Belts run along both sides of a welding robot's forearm, next to the arc. Each side needs a cover. Datum: wrist axis on the forearm's side face, u toward the elbow, v across.

- The face is a long oval: two 46 mm radii with centres at u 0 and u 160.
- M4 threads, 8.5 mm deep: (46, ±40), (121.5, ±40), (192, ±24).
- Under it, pulleys of up to 26.2 mm diameter stand 20.7 mm high at u 0 and at u 96 or 147, depending on the side. A plate, 48 × 70 mm and 5 mm thick, surrounds the second pulley.
- Hot spatter lands on it, and a heavy hose drags across it; nothing may catch the hose.
- Dust must stay out.
- One design should fit both sides.
- 600 a year.

Spatter rules out thin plastic, and the rounded dish would need a press tool in sheet. Sand casting in A356 is cheap to tool at 600 a year.

The cover is a shallow dome, 251 × 91 mm at its foot, 0.5 mm inside the edge of the face. It is 26 mm high with 3.5 mm walls, so 22.5 mm is free inside and the pulleys clear the roof by 1.8 mm.

The sides lean in by 18° and the top edge has a 16 mm radius. The hose slides over that, and the pattern draws easily from the sand.

Six posts inside carry the screws. These are M4 × 12 with button heads (ISO 7380-1, 7.6 mm wide and 2.2 mm high), in 8 mm counterbores on a 4 mm land, and reach 8 mm into the threads. Socket heads on a 5 mm land would stand just under 1 mm proud of the sloping side and catch the hose; the button heads' edges lie 0.4 mm inside the slope. The screw pattern is symmetrical about the belt line, so the same casting fits left and right.

Only the foot is milled. It is bedded in liquid gasket, and the outside is painted.

The part in FreeCAD (millimetres):

```python
"""Side cover."""

import math
import FreeCAD as App
import Part
from FreeCAD import Vector

Z = Vector(0, 0, 1)

CHEEK_RADIUS = 46
COVER_SPAN = 160
COVER_HEIGHT, COVER_WALL, COVER_SLOPE, COVER_LAND, COVER_STOCK = 26, 3.5, 18, 4, 2  # on this land M4 button heads lie inside the slope
COVER_SCREWS = [(u, s * v) for u, v in [(46, 40), (121.5, 40), (COVER_SPAN + 32, 24)] for s in (-1, 1)]


def dome(inset, start):
    slope = math.radians(COVER_SLOPE)
    foot = CHEEK_RADIUS - 0.5 - inset  # half width at z = 0
    top = COVER_HEIGHT - inset
    radius = 16 - inset

    # centre of the rounding between the slope and the top
    cz = top - radius
    cy = foot - cz * math.tan(slope) - radius / math.cos(slope)

    def on_arc(angle):
        return Vector(0, cy + radius * math.cos(angle), cz + radius * math.sin(angle))

    slope_end, top_end = on_arc(slope), Vector(0, cy, top)
    lines = Part.makePolygon([
        top_end,
        Vector(0, 0, top),
        Vector(0, 0, start),
        Vector(0, foot - start * math.tan(slope), start),
        slope_end,
    ])
    arc = Part.Arc(slope_end, on_arc((slope + math.pi / 2) / 2), top_end).toShape()
    profile = Part.Face(Part.Wire(lines.Edges + [arc]))

    # one round end and one long side, then the same turned half way round
    end = profile.revolve(Vector(0, 0, 0), Z, 180)
    side = profile.extrude(Vector(COVER_SPAN, 0, 0))
    half = end.fuse(side)
    other = half.rotated(Vector(COVER_SPAN / 2, 0, 0), Z, 180)
    return half.fuse(other).removeSplitter()


def side_cover_skin():
    return dome(0, 0)


def side_cover_core():
    bosses = []
    for u, v in COVER_SCREWS:
        boss = Part.makeCone(6.4, 7.2, COVER_HEIGHT + 3, Vector(u, v, -3))
        # the seam faces outwards, into the wall
        bosses.append(boss.rotated(Vector(u, v, 0), Z, math.copysign(90, v)))
    return dome(COVER_WALL, -COVER_STOCK).cut(bosses)


def cover_holes():
    holes = []
    for u, v in COVER_SCREWS:
        drill = Part.makeCylinder(4.5 / 2, COVER_HEIGHT + 1, Vector(u, v, -1))
        sink = Part.makeCylinder(8 / 2, COVER_HEIGHT - COVER_LAND, Vector(u, v, COVER_LAND))
        holes.append(drill.fuse(sink))
    return holes


cover = side_cover_skin().cut(side_cover_core())
cover = cover.cut(cover_holes())

result = cover
Part.show(result)
```
